A door check's housing is an open steel cup, and this part shuts it, holds it together until it is bolted to the car door, and gives its two sliders a face to bear on. The cup's flange is 1.9 mm thick, 76.5 mm long and 21 mm wide, and 23.4 mm wide over its middle 43.5 mm; measured from its centre, two M6 bolts stand 30 mm out along the length, the sliders' bearing faces begin 5.2 mm out, and an arm 12 mm wide and up to 8.3 mm thick passes through, up to 5 degrees askew, with its thickness along the flange. A seal with a 14 mm wide window hooks in on both sides of the arm with hooks 1.3 mm thick, the arm drags the sliders along with about 430 N, welding is not available, and 200,000 are needed a year.

Four tabs do the holding without welding. They are 7.5 mm wide, stand 29 mm from the centre and fold right round the flange, with an inside radius of 0.95 mm, half the flange's thickness. Such a tight fold needs ductile strip, so I use DC01, 1.52 mm thick, made in a progressive die and zinc plated with the tabs still standing.

The opening is 10.3 mm along the flange. Its edges are 5.15 mm from the centre, just inside the point where the sliders' faces begin, so those faces always bear on solid metal. Across, it is 14 + 2 × 1.3 = 16.6 mm, for the seal's window and its two hooks.

That opening weakens the middle, so a lip 5 mm high stiffens each long side there. Reliefs 3.5 mm wide, with corners of 1 mm radius, separate lips from tabs. The bolt holes are 6.6 mm.

CAD program (FreeCAD, mm):

```python
"""Cover plate."""

import FreeCAD as App
import Part
from FreeCAD import Vector

ARM_W = 12
HUMP_T = 8.3
SHEET, CUP_T = 1.52, 1.9  # cover plate 16 gauge, cup 14 gauge
PLATE_L, PLATE_W, PLATE_R = 76.5, 21, 5.5
RIM_L = 43.5
RIM_W = 23.4
CORNER = 0.8
LIP_BEND, LIP_H = 0.8, 5
TAB_AT, TAB_W, TAB_LEG, RELIEF = 29, 7.5, 3, 1
BOLT_PITCH = 60
BOLT_HOLE = 6.6
WINDOW_W = 14
WINDOW_R = 1.5
FLOOR_WINDOW = (HUMP_T + 2, ARM_W + 3.6, WINDOW_R)  # clears the arm where it stands 5 degrees askew in mid swing
LIP_LEG, TAB_BEND = LIP_H - SHEET - LIP_BEND, CUP_T / 2
BOLTS = [(-BOLT_PITCH / 2, 0), (BOLT_PITCH / 2, 0)]
HOOK_T = 1.3
OPENING = (FLOOR_WINDOW[0], WINDOW_W + 2 * HOOK_T, WINDOW_R)  # the cover plate's; the sliders' lands stay clear of it


def upright_edges(shape):
    return [e for e in shape.Edges if abs(e.tangentAt(e.FirstParameter).z) > 0.9]


def bent_leg(leg, width, t, radius, angle):
    """Sheet that leaves the x axis toward +y, bends up by angle and runs on as the leg."""
    height = t + radius
    axis_point, axis = Vector(0, 0, height), Vector(1, 0, 0)
    section = Part.Face(Part.makePolygon([
        Vector(-width / 2, 0, 0),
        Vector(width / 2, 0, 0),
        Vector(width / 2, 0, t),
        Vector(-width / 2, 0, t),
        Vector(-width / 2, 0, 0),
    ]))
    bend = section.revolve(axis_point, axis, angle)
    return bend.fuse(leg.rotated(axis_point, axis, angle))


def tongue(width, length, t, corner):
    box = Part.makeBox(width, length, t, Vector(-width / 2, 0, 0))
    tip = [e for e in upright_edges(box) if e.CenterOfMass.y > length / 2]
    return box.makeFillet(corner, tip)


def rounded_rect(length, width, radius):
    box = Part.makeBox(length, width, SHEET, Vector(-length / 2, -width / 2, 0))
    return box.makeFillet(radius, upright_edges(box))


def plate_outline():
    rim = Part.makeBox(RIM_L, RIM_W, SHEET, Vector(-RIM_L / 2, -RIM_W / 2, 0))
    return rounded_rect(PLATE_L, PLATE_W, PLATE_R).fuse(rim)


def plate_web():
    notch = TAB_AT - TAB_W / 2 - RIM_L / 2
    web = plate_outline()
    relief = rounded_rect(notch, notch + 2 * RELIEF, RELIEF)
    for x in (-(RIM_L + notch) / 2, (RIM_L + notch) / 2):  # reliefs between lips and tabs
        for y in (-(PLATE_W + notch) / 2, (PLATE_W + notch) / 2):
            web = web.cut(relief.translated(Vector(x, y, 0)))
    web = web.cut(rounded_rect(*OPENING))
    for x, y in BOLTS:
        web = web.cut(Part.makeCylinder(BOLT_HOLE / 2, SHEET, Vector(x, y, 0)))
    return web


tab_angle = 180
origin, y_axis = Vector(0, 0, 0), Vector(0, 1, 0)

lip = bent_leg(tongue(RIM_L, LIP_LEG, SHEET, CORNER), RIM_L, SHEET, LIP_BEND, 90)
far_lip = lip.mirror(origin, y_axis)
plate = plate_web().fuse(lip.translated(Vector(0, RIM_W / 2, 0)))
plate = plate.fuse(far_lip.translated(Vector(0, -RIM_W / 2, 0)))

# folded round the cup's flange
tab = bent_leg(tongue(TAB_W, TAB_LEG, SHEET, CORNER), TAB_W, SHEET, TAB_BEND, tab_angle)
far_tab = tab.mirror(origin, y_axis)
for x in (-TAB_AT, TAB_AT):
    plate = plate.fuse(tab.translated(Vector(x, PLATE_W / 2, 0)))
    plate = plate.fuse(far_tab.translated(Vector(x, -PLATE_W / 2, 0)))

result = plate.removeSplitter()
Part.show(result)
```
